We need 60 covers a year for the service opening in the top plate of a survey drone. The opening measures 116 x 128 mm with 14 mm corners, and dust should stay out of the electronics below. From its centre, M3 threads sit in the plate at 64 mm across and 71 mm along, in all four corners, starting 1.5 mm below the top face. A battery tray lies 4 mm above the plate, and straps 1.2 mm thick and 20 mm wide pass under the tray and across the cover, their middles 50 mm along from the centre, both ways. Spacers 6 mm across stand at 54 mm across and 86 mm along. The cover carries no load and comes off only after the tray has been removed.

Height decides this part. The straps leave 2.8 mm above the plate, so I use 1.5 mm phenolic laminate, which keeps 1.3 mm free below them. A low button head of 1.65 mm brings the screws to 3.15 mm, still under the tray. That is higher than the straps' underside, but the straps pass 8 mm beside the heads.

The sheet is routed to 140 x 156 mm. It laps the opening by 12 mm at the sides and 14 mm at the ends, which covers the screw threads and gives dust a long, narrow path. The ends stop 5 mm short of the spacers. Four 3.4 mm holes leave play for the M3 screws, and their centres lie 6 and 7 mm from the edges. The corners are rounded to 6 mm. With no load to carry, the cover needs no ribs or rim.

CAD program (CadQuery, mm):

```python
"""Hatch."""

import cadquery as cq

CLEAR = {2.5: 2.9, 3: 3.4, 4: 4.5, 5: 5.5, 6.35: 6.8}
HATCH = (140, 156)
HATCH_T = 1.5


def corners(x, y):
    return [(x, y), (-x, y), (-x, -y), (x, -y)]


HATCH_SCREWS = corners(64, 71)


result = (
    cq.Workplane("XY")
    .rect(*HATCH)
    .extrude(HATCH_T)
    .edges("|Z")
    .fillet(6)
    .cut(
        cq.Workplane("XY")
        .pushPoints(HATCH_SCREWS)
        .circle(CLEAR[3] / 2)
        .extrude(HATCH_T)
    )
)
```
